This is the outer body of a 29 g indoor flying toy. It surrounds the rotor, carries the drive in its middle and spins against the rotor, anticlockwise seen from above, at about 850 rpm. That spin should add lift. Heights are from the floor, azimuths anticlockwise from +x.
- Rotor: 115 mm across, sweeping heights 4 to 17 mm.
- Drive unit: round rims of 37.3 mm diameter enter the middle from below (flange face at 34.3) and from above (arms bear at 59.2). Two keys on the lower rim, 2.3 and 3.5 mm wide, reach up to 36.8 at 270 and 104 degrees.
- Three arms at 90, 210 and 330 degrees reach out to radius 50 and bring in 6 mN m.
- Lamp block at 270 degrees: 9.6 wide, heights 6.6 to 14.1. Sensor block at 94 degrees: 15.2 long, heights 7 to 14.1. Two and five wires of 0.45 mm run from them to the middle.
- Balance pin, 2 x 12 mm, upright at 210 degrees, radius 66, from height 32.
- At most 5 g and 170 mm across. It hits furniture and falls 1.5 m.
- 300,000 a year.

Five grams for something this wide, which must also take knocks, points to expanded polypropylene at 35 g a litre, steam-chest moulded in one piece. It comes to about 4.5 g.

The ring is 8 mm thick with a 124 mm bore, 4.6 mm clear of the blade tips. It is widest at height 14.5, so both halves of the mould draw. Three feet lift it 7 mm.

Six vanes, 4.2 mm thick and pitched mostly near 50 degrees, join ring and pod and make lift from the spin. The ring rises in three peaks and three humps to hold their outer ends. Three of the vanes lie under the arms and take the torque.

The pod's bore is 36.5 mm, so the foam grips the 37.3 mm rims. It is 25.5 mm high and gets squeezed 0.3 mm at each end. The pockets for lamp and sensor are 0.6 mm short for the same reason. Grooves 0.9 mm deep under two vanes take the wires. They go on as slots through the pod's wall, 2 and 3.2 mm wide, which also grip the drive unit's keys. The pin's well opens downward and narrows to grip it.

CAD program (build123d, mm):

```python
"""Body. Along a vane, u runs outward and v anticlockwise."""

import functools
import math
from build123d import *

LOW = (Align.CENTER, Align.CENTER, Align.MIN)
SECTORS = 3
SECTOR = 360 / SECTORS
RING_R, RING_BORE_R = 70, 62
RING_Z, WAIST_Z, BAND_Z, HUMP_Z, PEAK_Z = 7, 14.5, 19.5, 35, 57.5
CROWN_EDGE, SOLE_EDGE = 2.8, 1.2
CROWN = [(222, PEAK_Z + 9, 0), (222, PEAK_Z, 0), (231, PEAK_Z, 5), (235.5, BAND_Z, 4), (306.5, BAND_Z, 8), (322, 41.5, 40), (337.5, PEAK_Z, 6), (342, PEAK_Z, 0), (342, PEAK_Z + 9, 0)]
SOLE = [(179, -3, 0), (179, 0, 0), (186, 0, 11), (190, RING_Z, 1), (288, RING_Z, 1), (292, 0, 11), (299, 0, 0), (299, -3, 0)]
HUMP = [(242, 8.5, 3.5), (242, 17, 3.5), (251.5, 20.3, 6), (260, HUMP_Z, 5), (284, HUMP_Z, 5), (292, 20.3, 6), (301.5, 17, 3.5), (301.5, 8.5, 3.5)]
SPUR = [(262, 27, 3), (274, 40, 20), (284.6, 48, 3), (286.3, 27, 3)]  # closes the tip of the vane above each hump
BUMPER = [(234, 11, 2.6), (234, 18, 2.6), (256.5, 18, 3), (256.5, 11, 3)]
BUMPER_LEAN = 4  # its leading end sinks into the ring
SEAM_AT, SEAM_W, SEAM_DEPTH = 233.3, 0.4, 0.2  # down the band, behind each bumper
HUMP_WALL, SPUR_WALL, BUMPER_WALL = (62.3, 68, 2.3), (60.5, 65, 2), (67.5, 74.5, 2.2)  # inner, outer and edge radius
VANE_T, VANE_TIP_R, ROOT_BLEND = 4.2, 63.8, 1
HUMP_AT, PEAK_AT = 270, 330
HUMP_VANE = [(16, 3, 54.4, -7, 42, 1.2), (24, 6.2, 55.7, -7.4, 39.5, 1.7), (32, 9.2, 56.4, -7.4, 36, 2.1), (40, 11.6, 55.9, -7.4, 32.5, 2.3),
             (48, 13, 53.1, -7.2, 29, 2.3), (56, 13.6, 48.4, -7, 26, 2), (64, 13.2, 42.2, -6.7, 24, 1.5)]
PEAK_VANE = [(16, 7.5, 54.4, -5, 43.5, 1), (24, 8, 56.5, -5.7, 40.8, 1.2), (32, 9.2, 57.7, -6.2, 38, 1.3), (40, 11.2, 57.4, -6.7, 35.2, 1.3),
             (48, 13.6, 55.5, -7.2, 32.4, 1.3), (56, 15.2, 52.9, -7.7, 29.5, 1.3), (64, 16, 50, -8.1, 26.8, 1.2)]
HUMP_VENTS = [(30, 2), (36.5, 8), (44, 2.5), (43.5, -3), (50.5, 9.5), (57, 3), (57.5, -3)]  # (u, v): marks of the mould's steam vents, on the underside
PEAK_VENTS = [(30.5, -1.5), (42, 4), (43, -3)]
VENT_W, VENT_DEPTH, VENT_PITCH = 0.5, 0.2, 1
POD_R, POD_BORE_R, POD_Z, POD_TOP = 21.8, 18.25, 34, 59.5
SQUEEZE = 0.3
GROOVE_DEPTH = 0.9
LAMP_WAY = (HUMP_VANE, HUMP_AT, 0, 2)  # vane, its azimuth, v, width
SENSOR_WAY = (PEAK_VANE, PEAK_AT + SECTOR, 4.5, 3.2)
CHAMBER_TOP = 23  # up to here the wires lie deep in the ring's wall, out of reach of the blades
LAMP_CHAMBER, SENSOR_CHAMBER = (64.8, 2.4, 270), (66.8, 10, 92)  # outer radius, width, azimuth
TRIM_AT, TRIM_R, TRIM_Z, TRIM_D, TRIM_L = 210, 66, 32, 2, 12
TRIM_MOUTH = 3.4
LAMP_AT = 270
HOLDER_W = 9.6
HOLDER_H = 7.5
HOLDER_Z = 6.6
SENSOR_AT, SHROUD_R = 94, 65.8
SHROUD_L = 15.2


def polar(r, azimuth, z=0):
    return Vector(r * math.cos(math.radians(azimuth)), r * math.sin(math.radians(azimuth)), z)


def rounded_outline(corners):
    """A face through corners (x, y, radius)."""
    with BuildSketch(mode=Mode.PRIVATE) as outline:
        Polygon(*[corner[:2] for corner in corners], align=None)
        for x, y, radius in corners:
            if radius:
                fillet(outline.vertices().sort_by_distance((x, y, 0))[0], radius)
    return outline.face()


def radial_prism(corners):
    """An outline on the unrolled ring, carried radially through its wall."""
    middle = (min(c[0] for c in corners) + max(c[0] for c in corners)) / 2
    flat = rounded_outline([(RING_R * math.radians(azimuth - middle), z, radius) for azimuth, z, radius in corners])
    steps = [k / 16 for k in range(17)]
    ends = []
    for x in (25, 80):
        edges = []
        for edge in flat.outer_wire().edges():
            points = [(x, x * math.tan(p.X / RING_R), p.Y) for p in edge.positions(steps)]
            ways = [Vector(0, x * (edge % t).X / RING_R / math.cos((edge @ t).X / RING_R) ** 2, (edge % t).Y) * edge.length for t in (0, 1)]
            edges.append(Edge.make_spline(points, ways, parameters=steps, scale=False))
        ends.append(Wire(edges))
    return Solid.make_loft(ends, ruled=True).rotate(Axis.Z, middle)


def rim_edges(wall):
    """The edges where the outline meets the inside and the outside of a curved wall."""
    sides = {e for f in wall.faces() if f.geom_type in (GeomType.CYLINDER, GeomType.CONE) for e in f.edges()}
    cuts = {e for f in wall.faces() if f.geom_type not in (GeomType.CYLINDER, GeomType.CONE) for e in f.edges()}
    return [e for e in wall.edges() if e in sides and e in cuts]


def ring_wall(corners, inner, outer, edge):
    """A stretch of curved wall with rounded edges."""
    outline = radial_prism(corners)
    with BuildPart() as wall:
        Cylinder(outer, PEAK_Z, align=LOW)
        Cylinder(inner, PEAK_Z, align=LOW, mode=Mode.SUBTRACT)
        add(outline, mode=Mode.INTERSECT)
        fillet(rim_edges(wall.part), edge)
    return wall.part


def crown():
    """The ring with its three peaks and three feet."""
    gaps = [radial_prism(CROWN), radial_prism(SOLE)]
    with BuildPart() as ring:
        with BuildSketch(Plane.XZ):
            Polygon((RING_BORE_R, 0), (RING_R - 0.5, 0), (RING_R, WAIST_Z), (RING_R - 0.5, PEAK_Z), (RING_BORE_R, PEAK_Z), align=None)
        revolve()
        with PolarLocations(0, SECTORS):
            add(gaps, mode=Mode.SUBTRACT)
        fillet([e for e in rim_edges(ring.part) if e.center().Z > WAIST_Z], CROWN_EDGE)
        fillet([e for e in rim_edges(ring.part) if e.center().Z < RING_Z + 0.1], SOLE_EDGE)
    return ring.part


def camber_line(row):
    """The middle line of one section of a vane or blade, from its -v to its +v edge."""
    left, right = (Vector(end) for end in sorted([row[1:3], row[3:5]]))
    return Edge.make_three_point_arc(left, (left + right) / 2 + (right - left).normalized().rotate(Axis.Z, 90) * row[5], right)


def height(row, v, lift):
    """z at v of the surface that lies lift above a section's camber line."""
    line = camber_line(row)
    return line.arc_center.Y + math.sqrt((line.radius + lift) ** 2 - (v - line.arc_center.X) ** 2)


def aerofoil(rows, thicknesses):
    """A cambered plate with round edges, along +x."""
    with BuildPart() as plate:
        for row, thickness in zip(rows, thicknesses):
            with BuildSketch(Plane.YZ.offset(row[0])):
                SlotArc(camber_line(row), thickness)
        loft()
    return plate.part


def beneath(rows, lift, left, right, flare=0):
    """All that lies under the surface lift above a vane's camber lines, from v = left to right."""
    with BuildPart() as room:
        for row in rows:
            arc = [(v, height(row, v, lift)) for v in (left, (left + right) / 2, right)]
            with BuildSketch(Plane.YZ.offset(row[0])):
                with BuildLine():
                    ThreePointArc(*arc)
                    Polyline(arc[2], (right + flare * arc[2][1], -1), (left - flare * arc[0][1], -1), arc[0])
                make_face()
        loft()
    return room.part


def vane(rows, vents):
    plate = aerofoil(rows, [VANE_T] * len(rows))
    underside = max(plate.faces(), key=lambda face: -face.area * face.normal_at().Z)
    marks = []
    for u, v in vents:
        for step in (-VENT_PITCH, 0, VENT_PITCH):
            point, normal = underside.find_intersection_points(Axis((u + step, v, 0), (0, 0, 1)))[0]
            marks.append(Plane(point + normal * (5 - VENT_DEPTH), x_dir=normal, z_dir=normal.cross(Vector(0, 1, 0))))
    with BuildPart() as part:
        add(plate)
        Cylinder(VANE_TIP_R, POD_TOP + 5, align=LOW, mode=Mode.INTERSECT)
        with Locations(*marks):
            Cylinder(5, VENT_W, mode=Mode.SUBTRACT)
    return part.part


def groove(rows, azimuth, v, width):
    """Up the pod's wall, along a vane's underside and down the inside of the ring."""
    room = beneath(rows, GROOVE_DEPTH - VANE_T / 2, v - width / 2, v + width / 2)
    with BuildPart() as way:
        add(room, rotation=(0, 0, azimuth))
        Cylinder(RING_BORE_R + GROOVE_DEPTH + 0.1, POD_TOP, align=LOW, mode=Mode.INTERSECT)
    return way.part


def trim_well():
    """Leads up from the ring's underside, and grips the pin at its end."""
    grip = (TRIM_D - SQUEEZE) / 2
    with BuildPart() as well:
        with BuildSketch(Plane.XZ):
            Polygon((0, RING_Z - 1), (TRIM_MOUTH / 2, RING_Z - 1), (TRIM_D / 2 + 0.2, TRIM_Z - 1), (grip + 0.05, TRIM_Z), (grip, TRIM_Z + TRIM_L), (0, TRIM_Z + TRIM_L), align=None)
        revolve()
    return well.part


def band_seam():
    """A fine groove that follows the band's drafted face."""
    with BuildPart() as seam:
        with BuildSketch(Plane.XZ):
            Polygon((-0.3, RING_Z - 1), (1, RING_Z - 1), (1, BAND_Z + 2), (0, BAND_Z), (0, WAIST_Z), align=None)
        extrude(amount=SEAM_W / 2, both=True)
    return seam.part


@functools.cache
def make_body():
    ring = crown()
    walls = [ring_wall(HUMP, *HUMP_WALL), ring_wall(SPUR, *SPUR_WALL), ring_wall(BUMPER, *BUMPER_WALL).rotate(Axis(polar(RING_R, BUMPER[0][0]), (0, 0, 1)), BUMPER_LEAN)]
    vanes = {HUMP_AT: vane(HUMP_VANE, HUMP_VENTS), PEAK_AT: vane(PEAK_VANE, PEAK_VENTS)}
    grooves = [groove(*LAMP_WAY), groove(*SENSOR_WAY)]
    well, seam, notch_top = trim_well(), band_seam(), HOLDER_Z + HOLDER_H
    with BuildPart() as body:
        with Locations((0, 0, POD_Z)):
            Cylinder(POD_R, POD_TOP - POD_Z, align=LOW)
        fillet(body.edges().sort_by(Axis.Z)[0], 1.5)
        chamfer(body.edges().sort_by(Axis.Z)[-1], 0.5)
        for azimuth, plate in vanes.items():
            with PolarLocations(0, SECTORS, azimuth):
                add(plate)
        roots = [e for e in body.edges() if e.geom_type == GeomType.BSPLINE and all(abs(math.hypot(p.X, p.Y) - POD_R) < 0.01 for p in e.positions([0, 0.5, 1]))]
        fillet(roots, ROOT_BLEND)
        with BuildSketch(Plane.XZ):
            Polygon((0, POD_Z - 1), (POD_BORE_R + 1.5, POD_Z - 1), (POD_BORE_R, POD_Z + 0.5), (POD_BORE_R, POD_TOP - 0.4), (POD_BORE_R + 1.4, POD_TOP + 1), (0, POD_TOP + 1), align=None)
        revolve(mode=Mode.SUBTRACT)
        add(ring)
        for wall in walls:
            with PolarLocations(0, SECTORS):
                add(wall)
        add(grooves, mode=Mode.SUBTRACT)
        with PolarLocations(SHROUD_R, 1, LAMP_AT):
            Box(12, HOLDER_W - 2 * SQUEEZE, notch_top, align=LOW, mode=Mode.SUBTRACT)
        with PolarLocations(SHROUD_R, 1, SENSOR_AT):
            Box(12, SHROUD_L - 2 * SQUEEZE, notch_top, align=LOW, mode=Mode.SUBTRACT)
        for r, width, azimuth in (LAMP_CHAMBER, SENSOR_CHAMBER):
            with PolarLocations(r, 1, azimuth):
                Box(r - RING_BORE_R + 1, width, CHAMBER_TOP, align=(Align.MAX, Align.CENTER, Align.MIN), mode=Mode.SUBTRACT)
        with PolarLocations(TRIM_R, 1, TRIM_AT):
            add(well, mode=Mode.SUBTRACT)
        with PolarLocations(RING_R - SEAM_DEPTH, SECTORS, SEAM_AT):
            add(seam, mode=Mode.SUBTRACT)
    return body.part


result = make_body()
```
